This cap closes the front of a flooded thruster motor, holds its duct and carries the front shaft bearing. The vehicle has six thrusters, so 240 caps a year.

Measured along the shaft from the front face of the duct's hub ring:
- Hub ring: 4 mm thick, bore 33.05, outside 37. It must be clamped against the motor can behind it.
- Motor can: bore 33 from 4 to 6 mm behind, then an M32 x 1 internal thread to 11.5 mm, where the stator starts.
- Bearing 5 x 13 x 4, fixed with retaining compound: from 2.5 mm ahead to 1.5 mm behind. The 5 mm shaft has a shoulder at its rear.
- Propeller hub, 14 mm across: starts 9 mm ahead and turns at 5,600 rpm.

Forward thrust, up to 64 N, comes through the bearing. Sea water must reach the bearing, and the cap must come off for service.

Bearing, duct and can must share one axis, so I turn the cap from 6061 and cut spigot, thread and bearing seat in one chucking. Anodising protects it from the sea.

The 32.95 mm spigot is 5.5 mm long. It passes through the 4 mm hub ring and goes 1.5 mm into the can's bore, so it centres both. A flange 37 across and 3 thick clamps the ring, drawn down by 4 mm of M32 x 1 thread.

The bearing seat is 13.02 mm, which leaves room for the retaining compound. Thrust meets a shoulder between 13 and 9 mm: 64 N on 69 mm² is about 1 MPa. The 9 mm hole clears the bearing's inner ring and lets water in. A cone leads from the flange towards the propeller's hub and ends 1 mm short of it. Two holes in the flange take a pin spanner.

CAD program (CadQuery, mm):

```python
"""Nose cap: z runs along the shaft towards the propeller, 0 at the cap's front end; the front face of the duct's hub ring is at z = -8."""

import cadquery as cq

SLIP, SNUG = 0.05, 0.02  # play of the spigot in the can's bore, and of the bearing in its seat
BEARINGS = {"695": (5, 13, 4), "6800": (10, 19, 5)}  # bore, outside, width
HUB_D = 37
HUB_FRONT = -8
POD_LAND = 33
POD_THREAD = 32
NOSE_THREAD_Z = (-15, -19)
POD_RELIEF, POD_BEARING_Z = 9, -5.5
POD_RIM_Z, POD_PIN_HOLE, POD_PIN = -5, 14.3, (2.5, 1.5)  # holes for a pin spanner: radius; diameter and depth

(_, outside, width), (start, end), land, root = BEARINGS["695"], NOSE_THREAD_Z, (POD_LAND - SLIP) / 2, POD_THREAD / 2 - 0.75
room, seat = POD_BEARING_Z - width - 1, outside + SNUG  # the play takes the retaining compound

result = (
    cq.Workplane("XZ")
    .polyline([
        (8, 0), (11.5, POD_RIM_Z),
        (HUB_D / 2 - 0.8, POD_RIM_Z), (HUB_D / 2, POD_RIM_Z - 0.8),
        (HUB_D / 2, HUB_FRONT), (land, HUB_FRONT),
        (land, start + 1.5), (root, start + 1.5), (root, start), (POD_THREAD / 2, start),
        (POD_THREAD / 2, end + 0.7), (POD_THREAD / 2 - 0.7, end),
        (11 + 0.3, end), (11, end + 0.3),
        (11, room), (seat / 2 + 0.3, room), (seat / 2, room + 0.3),
        (seat / 2, POD_BEARING_Z), (POD_RELIEF / 2, POD_BEARING_Z), (POD_RELIEF / 2, 0),
    ])
    .close()
    .revolve(360, (0, 0), (0, 1))
    .copyWorkplane(cq.Workplane("XY", origin=(0, 0, POD_RIM_Z)))
    .pushPoints([(-POD_PIN_HOLE, 0), (POD_PIN_HOLE, 0)])  # for a pin spanner
    .hole(*POD_PIN)
)
```
